- Lower plate of a robot's gripper: clamps its servo and carries two jaws.
- Datum: middle of the servo case, on the wrist axis, which runs across.
- Servo: case 23.5 × 12.4 mm, lengthwise, shaft down; its ears, 2.5 mm thick, rest on this plate.
- A collar above clamps the ears with four M3 screws, held here: 13.7 mm ahead, 12 mm to each side; 13.7 mm behind, 8.7 mm to each side.
- Two upright mounts stand in this plate beside the case: each 12 mm long, from 6.3 to 9.3 mm off centre.
- M3 wrist screws run along the wrist axis, midway between collar and plate.
- Jaws hang 0.1 mm below on M3 screws fixed in them, 23 mm ahead and 9 mm to each side.
- At the wrist, forearms leave 24.6 mm.
- Each jaw grips with up to 2.4 N, 21 mm ahead of its pivot; payload 20 g.
- 5 a year.

The plate is 3 mm acrylic, laser-cut and engraved in one setting, so the jaw pivots stay true to the servo.

At the wrist it is 24.4 mm wide, which leaves 0.1 mm at each forearm. Ahead of them it spreads to 31 mm round the front clamp screws, then narrows to a nose with a 4 mm radius round each jaw pivot.

The window fits the case with 0.3 mm of play and widens to 18.8 mm for the mounts. That leaves two rims only 2.8 mm wide, the weakest place; the clamped servo and collar bridge it.

The ears hold collar and plate 2.5 mm apart, but a wrist screw is 3 mm thick. It needs 0.25 mm from each, so a strip 2 mm wide is engraved 0.3 mm deep across the top.

Clamp holes are 2.6 mm, for formed threads. The jaw screws turn with their jaws, so those holes are reamed to 3.03 mm.

The model, in build123d:

```python
"""Gripper plate, the way up that it is fitted: forward is -x. The origin is on its underside, 4.25 mm below the wrist axis."""

import math
from build123d import *

T = 3  # acrylic sheet; set it to the sheet's measured thickness, and slots and layers follow
PLAY = 0.2  # of a tab in its slot
SIDE_PLAY = 0.1  # on each face of a plate that turns: its screw is eased to give it, and stays by the friction of the thread that it forms
SCORE = 0.3  # depth of an engraved relief
RUN = 3.03  # reamed: a plate turns on an M3 screw in it
PILOT = 2.6  # an M3 screw forms its own thread in it
SERVO_L, SERVO_W = 23.5, 12.4
WINDOW = (SERVO_L + 0.3, SERVO_W + 0.3)
GRIP_L, GRIP_R = 34, 3
CLAMP_X, CLAMP_REAR_Y, CLAMP_LOBE_R = 13.7, 8.7, 3.5
CLAMP_FRONT_Y = 12  # a driver passes the right mount
CLAMP_SCREWS = [(x, side * y) for x, y in ((-CLAMP_X, CLAMP_FRONT_Y), (CLAMP_X, CLAMP_REAR_Y)) for side in (-1, 1)]
MOUNT_L = 12
MOUNT_Y = SERVO_W / 2 + PLAY / 2
RIM = T - SIDE_PLAY  # from a mount's outer face to the plate's edge: with the play, a forearm runs one sheet thickness off the mount
GRIP_W = 2 * (MOUNT_Y + T + RIM)
RELIEF_FROM = MOUNT_Y + T + PLAY / 2
RELIEF_W = 2  # lets a wrist screw pass between collar and plate
MODULE = 2
TEETH = 9
JAW_X, JAW_Y, LOBE_R = -23, MODULE * TEETH / 2, 4


def polar(origin, radius, angle):
    return origin[0] + radius * math.cos(math.radians(angle)), origin[1] + radius * math.sin(math.radians(angle))


def bearing(a, b):
    return math.degrees(math.atan2(b[1] - a[1], b[0] - a[0]))


LEFT_PIVOT = (JAW_X, -JAW_Y)
RIGHT_PIVOT = (JAW_X, JAW_Y)


def holes(diameter, *places):
    with Locations(*places):
        Circle(diameter / 2, mode=Mode.SUBTRACT)


def taper(a, ra, b, rb):
    """A bar with round ends of two radii and tangent sides."""
    way, lean = bearing(a, b), math.degrees(math.acos((ra - rb) / math.dist(a, b)))
    Polygon(polar(a, ra, way - lean), polar(b, rb, way - lean), polar(b, rb, way + lean), polar(a, ra, way + lean), align=None)
    for centre, radius in ((a, ra), (b, rb)):
        with Locations(centre):
            Circle(radius)


def gripper_frame():
    RectangleRounded(GRIP_L, GRIP_W, GRIP_R)
    taper(CLAMP_SCREWS[0], CLAMP_LOBE_R, CLAMP_SCREWS[1], CLAMP_LOBE_R)


def gripper_window():
    """The servo's window, widened for the two wrist mounts."""
    Rectangle(*WINDOW, mode=Mode.SUBTRACT)
    Rectangle(MOUNT_L + PLAY, 2 * RELIEF_FROM, mode=Mode.SUBTRACT)


with BuildPart() as plate:
    with BuildSketch():
        gripper_frame()
        Polygon(RIGHT_PIVOT, LEFT_PIVOT, *CLAMP_SCREWS[:2], align=None)  # nose that carries the jaws
        taper(LEFT_PIVOT, LOBE_R, RIGHT_PIVOT, LOBE_R)
        for pivot, screw in zip((LEFT_PIVOT, RIGHT_PIVOT), CLAMP_SCREWS):
            taper(pivot, LOBE_R, screw, CLAMP_LOBE_R)
        gripper_window()
        holes(PILOT, *CLAMP_SCREWS)
        holes(RUN, LEFT_PIVOT, RIGHT_PIVOT)
    extrude(amount=T)
    with BuildSketch(Plane.XY.offset(T)):
        Rectangle(RELIEF_W, GRIP_W)
    extrude(amount=-SCORE, mode=Mode.SUBTRACT)

result = plate.part
```
